The front and rear legs of a small finger-worn lift each fold outward at a knee. We need the flexible layer of that knee, which turns through 54° to 118° at each stroke. It holds the two halves together; two rigid ears beside it bear the thrust.

Datum is the knee fold, y along it.
- Knee tab: 18 mm wide, ending 5 mm from the fold. M1.6 bolts at 3.3 mm, y = ±5. Its cover plate starts at 1.7 mm.
- The film leaves the tab between two raised lands, 11.6 mm apart.
- Upper link: 18 mm wide plates from 1.7 mm on. Laminating pins of 1 mm at 3.7 mm, y = ±7. A 5 mm opening is centred at 7.35 mm, and another film begins at 7.45 mm.

The leg also sees sideways swipes of up to 3 N. Sixty a year.

The large turn decides the thickness. The bare length between the plates is 2.4 mm, and at 118° (2.06 rad) an even bend strains a 0.05 mm film by 0.025 × 2.06 / 2.4 = 2.1 %. A 0.1 mm film would see twice that. Polyimide stands this repeated bending and the hot press.

The neck is 11 mm wide, so it passes between the lands with 0.3 mm a side. It stays narrow for 0.3 mm under the plates and then widens to the full 18 mm for bonding.

On the tab side the film has two 1.8 mm bolt holes and 1 mm corner radii. On the link side it has the two pin holes and half of the opening, and ends 0.2 mm short of the next film. It is laser-cut flat, and the knee is folded only after pressing.

The model, in FreeCAD:

```python
"""Idle knee film."""

from math import asin, cos, degrees, radians, sin, tan
import FreeCAD as App
import Part
from FreeCAD import Vector

CLEAR_D = 1.8
PLATE_T = 0.4
FILM_T = 0.05
STACK = 2 * PLATE_T + FILM_T
LEG_W, LINK, LEG_HOLE_D, TIP_R = 18, 14.7, 5, 1
POSE = 55
TAB_L = 5
TAB_CORNER = 2
KNEE_PITCH, KNEE_BOLT_AT = 10, 3.3
DRIVEN_PITCH = 14  # the bolts of the left and right knees stand wider; this film takes KNEE_PITCH
STACKING_D, STACKING_AT, STACKING_PITCH = 1, 11, 14  # pin holes of the upper links; the other plates are pinned by their screw holes
FOLD_W = 11
KNEE_GAP = 1.7
NECK_LAP, FILM_BUTT = 0.3, 0.2  # the film stays narrow so far into the plates; the gap between top and knee film
EAR_W = 3.2
SEAT_T = 1.4
KNEE_LIFT = STACK / 2 + SEAT_T + FILM_T / 2  # the knee fold lies so far inside the lower link
LOWER_SLOPE = POSE - degrees(asin(KNEE_LIFT / LINK))
KNEE_TURN = LOWER_SLOPE + POSE


def polar(radius, angle):
    return Vector(radius * cos(radians(angle)), 0, radius * sin(radians(angle)))


def pair(x, pitch):
    return [(x, pitch / 2), (x, -pitch / 2)]


def fold_section(flat, leg, turn, thickness, radius):
    """A strip that runs along +X for flat from a fold at the origin, and back for leg, turned up by turn."""
    middle = radius + thickness / 2
    setback = middle * tan(radians(turn / 2))
    centre = Vector(setback, 0, middle)
    edges, starts, ends = [], [], []
    for up in (thickness / 2, -thickness / 2):
        shift = polar(up, 90 - turn)
        start = Vector(flat, 0, up)
        bend_start = Vector(setback, 0, up)
        bend_middle = centre * (1 - (middle - up) / centre.Length)
        bend_end = polar(setback, 180 - turn) + shift
        end = polar(leg, 180 - turn) + shift
        edges += [
            Part.makeLine(start, bend_start),
            Part.Arc(bend_start, bend_middle, bend_end).toShape(),
            Part.makeLine(bend_end, end),
        ]
        starts.append(start)
        ends.append(end)
    edges.append(Part.makeLine(*starts))
    edges.append(Part.makeLine(*ends))
    return Part.Face(Part.Wire(Part.sortEdges(edges)[0]))


def leg_outline(start, end, holes, tip=None, ears=()):
    """A layer of a tab or link, measured from its fold. Its far end is square, "round" or "cut"; each pair of ears runs from one place to another."""
    layer = Part.makeBox(end - start, LEG_W, FILM_T, Vector(start, -LEG_W / 2, -FILM_T / 2))
    corners = [
        e for e in layer.Edges
        if abs(e.CenterOfMass.x - end) < 1e-6 and abs(abs(e.CenterOfMass.y) - LEG_W / 2) < 1e-6
    ]
    if tip == "round":
        layer = layer.makeFillet(TIP_R, corners)
    if tip == "cut":
        layer = layer.makeChamfer(TAB_CORNER, corners)
    for first, last in ears:
        for x, y in pair(first, LEG_W - EAR_W):
            ear = Part.makeBox(last - first, EAR_W, FILM_T, Vector(x, y - EAR_W / 2, -FILM_T / 2))
            layer = layer.fuse(ear).removeSplitter()
    for spots, diameter in holes:
        for x, y in spots:
            layer = layer.cut(Part.makeCylinder(diameter / 2, 2 * FILM_T, Vector(x, y, -FILM_T)))
    return layer


OPENING = [([(LINK / 2, 0)], LEG_HOLE_D)]


def knee_bolts(driven, fold=0):
    """The bolt places of a driven knee (left and right legs) or an idle one (front and rear legs, as here)."""
    return pair(fold + KNEE_BOLT_AT, DRIVEN_PITCH if driven else KNEE_PITCH)


def knee_outline(start, driven):
    return leg_outline(start, TAB_L, [(knee_bolts(driven), CLEAR_D)], "round")


def upper_outline(start, end, holed, ears=()):
    return leg_outline(start, end, [(pair(STACKING_AT, STACKING_PITCH), STACKING_D)] + OPENING * holed, None, ears)


KNEE_NECK = KNEE_GAP + NECK_LAP


def bend_radius(turn, gap, slack=0):
    """Of the middle of a bare film. With no slack it bends evenly from plate to plate; with slack it leaves the plates straight, and bends more tightly between."""
    setback = tan(radians(turn / 2))
    return gap / setback - slack / (2 * setback - radians(turn))


def knee_panel():
    """The knee film's half of the upper link, measured from the knee."""
    panel = upper_outline((LINK + FILM_BUTT) / 2, LINK - KNEE_NECK, True)
    return panel.rotated(Vector(LINK / 2, 0, 0), Vector(0, 0, 1), 180)


tab = knee_outline(KNEE_NECK, driven=False)
link = knee_panel()
turn = KNEE_TURN
gap = KNEE_GAP
slack = 0

neck = gap + 2 * NECK_LAP
link = link.rotated(Vector(0, 0, 0), Vector(0, 1, 0), 180 + turn)
section = fold_section(neck, neck, turn, FILM_T, bend_radius(turn, gap, slack) - FILM_T / 2)
fold = section.translated(Vector(0, -FOLD_W / 2, 0)).extrude(Vector(0, FOLD_W, 0))

result = tab.multiFuse([link, fold]).removeSplitter()
Part.show(result)
```
